- A turning hub passes through the sheet wall of a switch box and carries a plate on its outer end. This part keeps hub and plate from being pushed inward, yet lets them turn.
- Hub: 34 mm in diameter where it passes this part.
- Wall: flat, with a 34.35 mm hole around the hub.
- Plate: flat, about 40 mm wide, parallel to the wall and 3.5 mm from it.
- Remaining end play should be about 0.5 mm.
- Load: a hand or hookstick may push inward with 200 N.
- Rivet heads near one hub leave a circle of 46 mm free.
- Movement: up to 50° back and forth. Indoors and dry.
- Three in each unit, 4,500 a year.

Without something in the 3.5 mm gap, the hub could slide inward by that much. A plain ring fills it.

I cut it from 3 mm sheet, which leaves the 0.5 mm of play wanted, so plate and wall are never clamped together. The bore is 34.35 mm: loose enough to turn on the 34 mm hub, close enough to stay centred. The outside is 41 mm. That gives a ring 3.3 mm wide that rests on the wall around its hole and stays clear of the rivet heads.

The pressure is small. Even 200 N over the ring's 394 mm² is 0.5 MPa, so mild steel S235 will do, without hardening. Laser cutting needs no tool, which suits 4,500 a year. Tumbling takes off the burr that would scratch the wall, and zinc plating protects the cut edges.

The model, in CadQuery:

```python
"""Hub washer."""

import cadquery as cq

LEVER = 3
RUN = 0.35
HUB_D = 34
COLLAR_D = 40

bore = HUB_D + RUN
outside = COLLAR_D + 1
thick = LEVER

result = cq.Workplane("XY").circle(outside / 2).circle(bore / 2).extrude(thick)
```
